Background: a fixed plastic divider stands in an air chamber beside a turning hub. Air at 0.7 MPa must not pass round it on any side.

What the seal has to do:
- Close the gap to the bore (28.4 mm) and to both end walls (20 mm apart, 2.5 mm corner radius). Nothing moves there.
- Wipe the hub's greased rubber sleeve, which turns up to 240° between the actuator's adjustable stops: 9 mm at the waist, 16 mm at the flares.
- Sit in a groove 1.7 mm wide in the divider's middle plane. Along bore and waist, mould draft of 0.6° widens it from mid-length outwards, to 1.82 mm at the ends of the waist and 1.88 mm at the bore's corners. Its bottom lies 1.4 mm from the end walls and from the flares. Along bore and waist the same draft slopes it, from 1.35 mm at mid-length to 1.41 mm at the ends of the waist and 1.43 mm where the bore's corners begin.
- Stay in place while divider and shaft are slid together into the chamber by hand.
- Work from 5 to 60 °C in unlubricated air. One per actuator, 3,000 actuators a year.

Four separate strips would leak where they meet, so this is one endless frame, compression moulded in nitrile and stretched over the divider.

Its foot is 1.9 mm wide in a 1.7 mm groove. That wedges it by 0.1 mm a side across the end walls, along the flares and at mid-length. Where draft has widened the groove, the wedge falls to 0.04 mm a side at the ends of the waist and 0.01 mm at the bore's corners, so it is the other stretches that hold the frame through assembly without glue. The foot is only 0.55 mm high, which leaves the lip above it free to give.

The lip is 1 mm wide with a 0.3 mm crest, and its squeeze depends on what it touches. Against bore and end walls, where nothing slides, it stands 0.3 mm proud: 0.3 in 1.7 mm, or 18%. Against the turning hub it has only 0.2 in 1.6 mm, or 12.5%, because each extra tenth there costs torque. Those figures hold where the groove's bottom lies at 1.4 mm. Its slope makes the squeeze 0.35 mm, or 21%, at the middle of the bore and 0.27 mm, or 16%, where the corners begin; on the waist it is 0.25 mm, or 16%, in the middle and 0.19 mm, or 12%, at the ends.

The frame follows the chamber's rounded corners and the hub's flares, so the crest runs on without a break.

The model, in FreeCAD:

```python
"""Stopper seal 20. A frame whose foot is wedged in the stopper's groove; its lip presses on bore and end walls, and wipes the greased hub."""

import FreeCAD as App
import Part
from FreeCAD import Vector
from math import radians, sqrt, tan

# The sizes that change with the frame size
body_l = 29
bore_d = 28.4
front_corner, rear_corner = 2.5, 2.5
hub_d = 9
front_bearing_d, front_bearing_w = 12, 3  # MR126 open
rear_bearing_d = 14  # 687 open

BEARING_WALL, REAR_WALL = 1, 5
FLARE_ANGLE = 60
FLARE_LAND = 1.3
SLEEVE_T = 1
LIP_W = 1
LIP_CREST = 0.3
SQUEEZE, STATIC_SQUEEZE = 0.2, 0.3  # of lips that slide, and of those that stand
GROOVE_H = 1.4
FOOT_W = 1.9
FOOT_H = 0.55

front_wall = front_bearing_w + BEARING_WALL
chamber_l = body_l - front_wall - REAR_WALL
# Both ends of the hub are sized for the larger bearing, so that the air puts no thrust on the shaft.
bearing_d = max(front_bearing_d, rear_bearing_d)
flare_d = bearing_d + 2 * SLEEVE_T


def lean(height, draft):
    return height * tan(radians(draft))


def hub_flank(gap):
    """The hub from front to rear, gap outside its rubber: a waist between two flares that cover the bearing bores."""
    waist, flare = hub_d / 2 + gap, flare_d / 2 + gap
    land = chamber_l / 2 - FLARE_LAND - lean(gap, FLARE_ANGLE / 2)
    foot = land - lean(flare - waist, 90 - FLARE_ANGLE)
    return [(flare, -land), (waist, -foot), (waist, foot), (flare, land)]


def vane_outline(gap, hub_gap):
    """The chamber's half section, gap inside its walls and hub_gap outside the hub."""
    side, end = bore_d / 2 - gap, chamber_l / 2 - gap
    flare = flare_d / 2 + hub_gap
    front_r, rear_r = front_corner - gap, rear_corner - gap
    points = [(side - front_r, -end), (flare, -end), *hub_flank(hub_gap), (flare, end), (side - rear_r, end)]
    inner = Part.makePolygon([Vector(x, 0, z) for x, z in points])

    bulge = 1 - sqrt(0.5)
    rear_start, rear_stop = Vector(side - rear_r, 0, end), Vector(side, 0, end - rear_r)
    front_start, front_stop = Vector(side, 0, -end + front_r), Vector(side - front_r, 0, -end)
    rear_mid = Vector(side - bulge * rear_r, 0, end - bulge * rear_r)
    front_mid = Vector(side - bulge * front_r, 0, -end + bulge * front_r)
    outer = [
        Part.Arc(rear_start, rear_mid, rear_stop).toShape(),
        Part.LineSegment(rear_stop, front_start).toShape(),
        Part.Arc(front_start, front_mid, front_stop).toShape(),
    ]
    return Part.Face(Part.Wire(inner.Edges + outer))


def plate(section, width):
    """A plate of that outline, centred on the XZ plane."""
    return section.translated(Vector(0, -width / 2, 0)).extrude(Vector(0, width, 0))


def lip(section):
    """A plate of that outline whose edge tapers to a narrow crest."""
    blank = plate(section, LIP_W)
    edges = [e for e in blank.Edges if abs(abs(e.CenterOfMass.y) - LIP_W / 2) < 1e-5]
    return blank.makeChamfer((LIP_W - LIP_CREST) / 2, edges)


wiper = lip(vane_outline(-STATIC_SQUEEZE, -SQUEEZE))
foot = plate(vane_outline(GROOVE_H - FOOT_H, GROOVE_H - FOOT_H), FOOT_W)
opening = plate(vane_outline(GROOVE_H, GROOVE_H), 2 * FOOT_W)
seal = wiper.fuse(foot).removeSplitter().cut(opening).removeSplitter()

result = seal
Part.show(result)
```
